- Job: foot of a floor-mounted robot arm. It holds the swing axis and houses the cable entry. 500 a year.
- Datum: floor z = 0, swing axis x = y = 0, x to the rear.
- Floor: four M16 anchors on a 275 mm square.
- Swing reducer: its fixed output faces down at z = 64; 138 mm diameter, twelve M10 threads on a 108 mm circle. Its 190 mm case turns above, with two 22 mm cable guards looped round it.
- Turret: turns above z = 179; its stop lug, from radius 165 to 187 mm, reaches down to z = 163. A 4 mm gauge blade in two facing grooves, on the +y side, sets the swing's zero.
- Connector panel: 322 × 126 mm, upright at x = 280, centred at z = 88; eight M5 screws at y = ±50 and ±150, z = 33 and 143.
- Stop bar: root 25 mm wide, x = 227 to 277, underside at z = 159; M8 screws at x = 240 and 258. Its free end, 14 mm wide with a buffer on each side, reaches forward to x = 163 and bends 15 mm aside in a crash.
- Loads: 1,960 N m swing torque, about 2 kN m tilt, 2.6 in a crash; once, 19 kN sideways on the bar at x = 177.
- Dust and coolant; grease access to the reducer.
- Earth: a lead ends inside on an M4 screw, at x = 120, y = -20.

The base must be stiff, hollow and closed round the cables, so it is sand-cast in ductile iron with a core, then milled and painted.

A 340 mm square plate, 28 mm thick, spreads the anchors. A drum with walls of about 9 mm rises to z = 176, 3 mm under the turret. Inside it a pedestal carries the reducer on a 22 mm bolting thickness. The pedestal is hollow underneath, so the twelve bolts go in from below. At 1,960 N m each takes 1,960 / 0.054 / 12 = 3.0 kN in shear.

The drum opens through a neck into a box with 8 mm walls and a rear window of 280 × 96 mm for the panel. The stop bar sits between two cheeks, 15 mm high, that take its side load; a boss below gives its screws 16 mm of thread. Four 8 mm holes drain the drum into the hollow under its floor. With an unbroken rim the plate would close this hollow on the ground, and the coolant would collect and rise back to the cables. So a groove 10 mm wide and 5 mm deep is milled in the underside, from the hollow to the plate's rear edge, and lets it out under the box.

One grease port enters the pedestal from below, another from the side that faces the box. Once the robot is anchored only the second can be reached, with the panel off; air and old grease then leave by a port in the turning hub above the reducer, which must be open during filling.

The part in CadQuery (millimetres):

```python
"""Base."""

import math
import cadquery as cq

STOCK = 3  # on cast faces that are machined
DRAFT = 1.5
LEAD_IN = 0.5  # at the mouth of each seat
MARK_W = 4
PITCH = {4: 0.7, 5: 0.8}
TAP_DRILL = {4: 3.3, 5: 4.2}
CLEARANCE = {10: 11}

OUT_D, OUT_PCD, OUT_N, OUT_SCREW = 138, 108, 12, 10  # output of the cycloidal reducer size 80
PILOT_DEPTH = 3  # by which a reducer's output enters its link
PLATE, PLATE_T, PLATE_R = 340, 28, 15
ANCHOR_PITCH, ANCHOR_D = 275, 18
DATUM_W, DATUM_DEPTH = 90, 4
DATUM_OVER = 1  # the datum's cut runs out so far over the plate, through the drum's fillet
DRUM_R, DRUM_TOP, DRUM_WALL = 163, 176, 9
FLOOR_Z = 16  # underside of the floor and the box
BOX_X, BOX_BACK, BOX_TOP, BOX_NECK, BOX_WALL = 210, 280, 160, 176, 8
WINDOW, PANEL, PANEL_Z = (280, 96), (322, 126), 88
PEDESTAL_Z, PEDESTAL_R, PEDESTAL_T = 64, 77, 22
J1_FILL = (53, 3)  # grease port toward the connector box: height, and degrees by which it rises
SWING_STOP, SWING_STOP_X, SWING_STOP_Z, SWING_STOP_SCREWS = (50, 25, 20), 227, 159, (13, 31)  # the root of a steel bar, between two cheeks on the box's roof
SWING_NOSE, STOP_CHEEKS, STOP_ROOM = (26, 14, 64), (56, 15), 92  # its free end: long, wide, ahead of the root; wide, high; wide enough for the bent bar
STOP_BOSS = 16
BASE_EARTH = (120, -20)
DRAIN_D, DRAIN_PCD = 8, 236
DRAIN_WAY = (10, 5)  # groove under the plate, from the hollow out to the rear edge: wide, deep
GREASE_PORT = dict(m=10, pitch=1)  # for a DIN 906 plug


def polar(radius, degrees):
    return radius * math.cos(math.radians(degrees)), radius * math.sin(math.radians(degrees))


def level(z, x=0, y=0):
    """A workplane that looks up, at a height."""
    return cq.Workplane("XY", origin=(x, y, z))


def rounded(points, radii):
    """A polygon with a radius at each corner."""
    outline = cq.Sketch().polygon([*points, points[0]])
    for point, radius in zip(points, radii):
        if radius:
            outline = outline.reset().vertices(cq.selectors.NearestToPointSelector((*point, 0))).fillet(radius)
    return outline.reset()


def rounded_rect(wide, high, radius):
    return cq.Sketch().rect(wide, high).vertices().fillet(radius).reset()


def drafted_down(face, wide, high, radius, depth, draft):
    """A rounded rectangle drawn out downward with draft."""
    inset = depth * math.tan(math.radians(draft))
    end = rounded_rect(wide - 2 * inset, high - 2 * inset, radius - inset)
    return face.placeSketch(rounded_rect(wide, high, radius), end.moved(cq.Location((0, 0, -depth)))).loft()


def turned(sketch):
    """The solid about z of an outline (radius, height)."""
    return cq.Workplane("XZ").placeSketch(sketch).revolve(360, (0, 0, 0), (0, 1, 0))


def threaded(face, spots, m, thread, drill, depth):
    """Blind holes into a face, threaded at the mouth, so deep at full diameter."""
    point = drill / 2 * math.tan(math.radians(20))
    outline = [(0, 0), (m / 2, 0), (m / 2, -thread), (drill / 2, -thread), (drill / 2, -depth), (0, -depth - point)]
    tool = turned(rounded(outline, [0] * 6)).val()
    return face.pushPoints(spots).eachpoint(lambda place: tool.moved(place), True)


def tapped(face, spots, m, depth):
    return threaded(face, spots, m, depth, TAP_DRILL[m], depth + 3 * PITCH[m])


def mirrored(points):
    return [*[(u, -v) for u, v in points], *points[::-1]]


def box_outline(inset):
    neck, side, front, back = BOX_NECK / 2 - inset, PLATE / 2 - 0.5 - inset, BOX_X + inset, BOX_BACK + (2 * STOCK - 1 if not inset else -14)
    root = [(100, neck)] if inset else [(100, neck + 36), (DRUM_R - 21, neck)]  # outside, the neck blends into the drum
    radii = [*((0,) if inset else (12, 45)), 14 + inset, 16 - inset, 9]
    return rounded(mirrored([*root, (front, neck), (front, side), (back, side)]), radii + radii[::-1])


# outside
plate = (
    level(FLOOR_Z)
    .placeSketch(rounded_rect(PLATE, PLATE, PLATE_R))
    .extrude(PLATE_T - FLOOR_Z, taper=DRAFT)
    .faces(">Z").edges().fillet(4)
    .union(drafted_down(level(FLOOR_Z), PLATE, PLATE, PLATE_R, FLOOR_Z + STOCK, DRAFT))
)
drum = turned(rounded(
    [(0, 20), (DRUM_R + 6.5, 20), (DRUM_R + 6, PLATE_T - 0.5), (DRUM_R + 1, PLATE_T + 0.5), (DRUM_R - 2, DRUM_TOP + STOCK), (0, DRUM_TOP + STOCK)],
    [0, 0, 0, 5, 0, 0],
))
box = (
    level(FLOOR_Z)
    .placeSketch(box_outline(0))
    .extrude(BOX_TOP - FLOOR_Z, taper=1)
    .faces(">Z").edges().fillet(6)
)
# cheeks for the J1 stop
cheeks = drafted_down(
    level(SWING_STOP_Z + STOP_CHEEKS[1], x=SWING_STOP_X + SWING_STOP[0] / 2),
    SWING_STOP[0] - 2, STOP_CHEEKS[0], 5, STOP_CHEEKS[1] + 3, -5,
)
# web between plate and box
web = (
    level(FLOOR_Z, x=(PLATE / 2 + BOX_X) / 2)
    .rect(BOX_X - PLATE / 2 + 50, PLATE - 3)
    .extrude(PLATE_T - FLOOR_Z - 0.5, taper=DRAFT)
)
# under the floor and the pedestal
top = PEDESTAL_Z - PEDESTAL_T - STOCK
hollow = turned(rounded(
    [(0, -STOCK), (DRUM_R - 10, -STOCK), (DRUM_R - 12, FLOOR_Z), (72, FLOOR_Z), (68, top), (0, top)],
    [0, 0, 3, 3, 3, 0],
))
skin = plate.union(drum).union(box).union(cheeks).union(web).cut(hollow)

# inside
inner, top = DRUM_R - DRUM_WALL, PEDESTAL_Z + PILOT_DEPTH + STOCK
drum_room = turned(rounded(
    [(0, top - STOCK), (OUT_D / 2 - 6, top - STOCK), (OUT_D / 2 - 3, top), (PEDESTAL_R, top), (PEDESTAL_R + 6, PLATE_T + 1),
     (inner + 1, PLATE_T + 1), (inner - 1.5, DRUM_TOP + STOCK + 1), (0, DRUM_TOP + STOCK + 1)],
    [0, 0, 0, 0, 6, 6, 0, 0],
))
box_room = (
    level(PLATE_T)
    .placeSketch(box_outline(BOX_WALL))
    .extrude(BOX_TOP - BOX_WALL - PLATE_T, taper=1)
    .edges("<Z or >Z").filter(lambda e: e.Center().x > 101).fillet(4)
)
# boss under the J1 stop
boss = (
    level(SWING_STOP_Z - STOP_BOSS, x=SWING_STOP_X + SWING_STOP[0] / 2)
    .placeSketch(rounded_rect(SWING_STOP[0], SWING_STOP[1], 8))
    .extrude(STOP_BOSS - 5, taper=-10)
)
window = (
    cq.Workplane("YZ", origin=(BOX_BACK - 20, 0, PANEL_Z))
    .placeSketch(rounded_rect(*WINDOW, 10))
    .extrude(20 + 2 * STOCK)
)
room = drum_room.union(box_room).cut(boss).union(window)

base = skin.cut(room)

# milled faces: foot, rim, back of the box
base = (
    base
    .cut(level(-STOCK).rect(PLATE + 10, PLATE + 10).extrude(STOCK))
    .cut(level(DRUM_TOP, x=20).rect(2 * DRUM_R + 50, 2 * DRUM_R + 10).extrude(STOCK))
    .cut(cq.Workplane("YZ", origin=(BOX_BACK, 0, PANEL_Z)).rect(PLATE + 10, BOX_TOP + 10).extrude(2 * STOCK))
)

# pedestal: bolt face, seat and pilot of the reducer, bolts
seat_z, bolt_z = PEDESTAL_Z + PILOT_DEPTH, PEDESTAL_Z - PEDESTAL_T
pilot = turned(rounded(
    [(0, seat_z), (OUT_D / 2 + LEAD_IN, seat_z), (OUT_D / 2, seat_z - LEAD_IN), (OUT_D / 2, PEDESTAL_Z), (0, PEDESTAL_Z)],
    [0] * 5,
))
base = (
    base
    .cut(level(bolt_z - STOCK).circle(128 / 2).extrude(STOCK))
    .cut(level(seat_z).circle(PEDESTAL_R + 4).extrude(STOCK))
    .cut(pilot)
    .cut(level(bolt_z).polarArray(OUT_PCD / 2, 15, 360, OUT_N).circle(CLEARANCE[OUT_SCREW] / 2).extrude(PEDESTAL_T))
)

# grease: the port, and a long port to fill it, tapped at its mouth only
port = level(bolt_z).circle(GREASE_PORT["m"] / 2).extrude(PEDESTAL_T)
along, rise = polar(1, J1_FILL[1])
reach = PEDESTAL_R + 3
fill_face = cq.Workplane(cq.Plane(origin=(reach * along, 0, J1_FILL[0] + reach * rise), xDir=(0, 1, 0), normal=(along, 0, rise)))
fill = threaded(fill_face, [(0, 0)], GREASE_PORT["m"], 12, GREASE_PORT["m"] - GREASE_PORT["pitch"], PEDESTAL_R + 1)
base = base.cut(port).cut(fill)

# drains
base = (
    base
    .cut(level(FLOOR_Z).polarArray(DRAIN_PCD / 2, 45, 360, 4).circle(DRAIN_D / 2).extrude(PLATE_T + 1 - FLOOR_Z))
    .cut(level(-1, x=PLATE / 2).slot2D(50, DRAIN_WAY[0]).extrude(DRAIN_WAY[1] + 1))
)

# J1 stop
stop_room = (
    level(BOX_TOP - 3, x=SWING_STOP_X - SWING_NOSE[2] / 2 - 1)
    .placeSketch(rounded_rect(SWING_NOSE[2] - 2, STOP_ROOM, 5))
    .extrude(4)
)
stop_slot = (
    level(SWING_STOP_Z, x=SWING_STOP_X + SWING_STOP[0] / 2)
    .placeSketch(rounded_rect(SWING_STOP[0] + 20, SWING_STOP[1], 7))
    .extrude(STOP_CHEEKS[1] + 1)
)
stop = (
    level(SWING_STOP_Z - STOP_BOSS, x=SWING_STOP_X)
    .pushPoints([(u, 0) for u in SWING_STOP_SCREWS])
    .circle(8 / 2)
    .extrude(STOP_BOSS)
)
base = base.cut(stop_room).cut(stop_slot).cut(stop)

# zero mark, earth point, anchors
base = (
    base
    .cut(level(DRUM_TOP - 3, y=DRUM_R - 6).slot2D(20, MARK_W, 90).extrude(3))
    .cut(tapped(level(PLATE_T), [BASE_EARTH], 4, 8))
    .cut(level(0).rarray(ANCHOR_PITCH, ANCHOR_PITCH, 2, 2).circle(ANCHOR_D / 2).extrude(PLATE_T))
)

# datums on two edges of the plate
datum = (
    level(-1, x=PLATE / 2 + 10 - DATUM_DEPTH)
    .placeSketch(rounded_rect(20, DATUM_W, 7))
    .extrude(PLATE_T + DATUM_OVER + 1)
)
for k in (2, 3):
    base = base.cut(datum.rotate((0, 0, 0), (0, 0, 1), 90 * k))

# connector panel
PANEL_SCREWS = [(u, v * (PANEL[1] / 2 - 8)) for u in (-150, -50, 50, 150) for v in (1, -1)]
base = base.cut(tapped(cq.Workplane("YZ", origin=(BOX_BACK, 0, PANEL_Z)), PANEL_SCREWS, 5, 8))

result = base
```
